A strap buckle on a skate has a toothed lever that must snap shut by itself. Please design its spring. The origin is the centre of the lever's pin; y runs toward the lever's head and z away from the strap.

- The pin is 2.5 mm in diameter.
- The lever's pocket is 12 mm wide, with its roof at z = 3.5. The head's underside continues at that height to y = 6.5, and the spring pushes up there.
- The strap's top is at z = -4.9.
- One cheek of the frame, with its inner face 10.5 mm from the middle and 1 mm thick, has a 1.5 mm hole at y = 6, z = -2.5 as an anchor.

Shut, the lever needs at least 100 N mm. It opens by 25 degrees, where the torque should stay under 250 N mm so that a child can lift it by the tail, 15 mm from the pin. It may get damp. 200,000 a year.

The space round the pin suits a torsion coil, wound from 1.2 mm stainless 301 spring wire so that damp does not matter.

The mean coil diameter is 5 mm. This clears the 2.5 mm pin, and the coil's 6.2 mm outside passes under the pocket's roof. About 7.5 turns take 11.3 mm of the 12 mm width.

The rate is 190,000 x 1.2⁴ / (64 x 5 x 7.5) = 164 N mm a radian. Wound 42 degrees short of its fitted position, the spring gives 120 N mm with the lever shut and 192 N mm at 25 degrees more. That is about 13 N at the tail.

One 6 mm leg leaves the coil below the pin and bends sideways into a hook, which passes through the cheek's hole and shows 0.5 mm outside. The other leg, also 6 mm, lies under the lever's head. Opening winds the coil tighter, the direction in which a torsion spring should work.

The part in FreeCAD (millimetres):

```python
"""Buckle spring."""

import math

import FreeCAD as App
import Part
from FreeCAD import Vector

STRAP_W = 20
BUCKLE_T = 1
BUCKLE_Y = STRAP_W / 2 + 0.5
PIN_Z = 9.5
SPRING_WIRE = 1.2
SPRING_R = 2.5
SPRING_TURNS = 7.49
SPRING_PITCH = 1.35
SPRING_LEG = 6
SPRING_KNEE = 2


def spring_path():
    """Drawn as fitted, with the lever shut; the pin's centre lies at z = PIN_Z, not at the origin. A hook in the frame's cheek, a leg, the coil round the pin, and a leg under the lever's head."""
    long = SPRING_TURNS * SPRING_PITCH
    helix = Part.makeHelix(SPRING_PITCH, long, SPRING_R, 0, True)
    helix.Placement = App.Placement(Vector(-long / 2, 0, PIN_Z), App.Rotation(Vector(0, 1, 0), 90))
    coil = helix.Edges[0]
    ends = (coil.FirstParameter, coil.LastParameter)
    start, end = (coil.valueAt(p) for p in ends)
    first, last = (Vector(0, t.y, t.z).normalize() for t in (coil.tangentAt(p) for p in ends))
    knee = start - first * SPRING_LEG
    tip = Vector(-BUCKLE_Y - 1.5 * BUCKLE_T, knee.y, knee.z)
    bend_in = knee - Vector(SPRING_KNEE, 0, 0)
    bend_mid = knee + (first - Vector(1, 0, 0)) * (SPRING_KNEE * (1 - math.sqrt(0.5)))
    bend_out = knee + first * SPRING_KNEE
    return Part.Wire(
        [
            Part.LineSegment(tip, bend_in).toShape(),
            Part.Arc(bend_in, bend_mid, bend_out).toShape(),
            Part.LineSegment(bend_out, start).toShape(),
            coil,
            Part.LineSegment(end, end + last * SPRING_LEG).toShape(),
        ]
    )


path = spring_path()
profile = Part.Wire(
    [Part.Circle(path.OrderedVertexes[0].Point, Vector(1, 0, 0), SPRING_WIRE / 2).toShape()]
)
result = path.makePipeShell([profile], True, True)
Part.show(result)
```
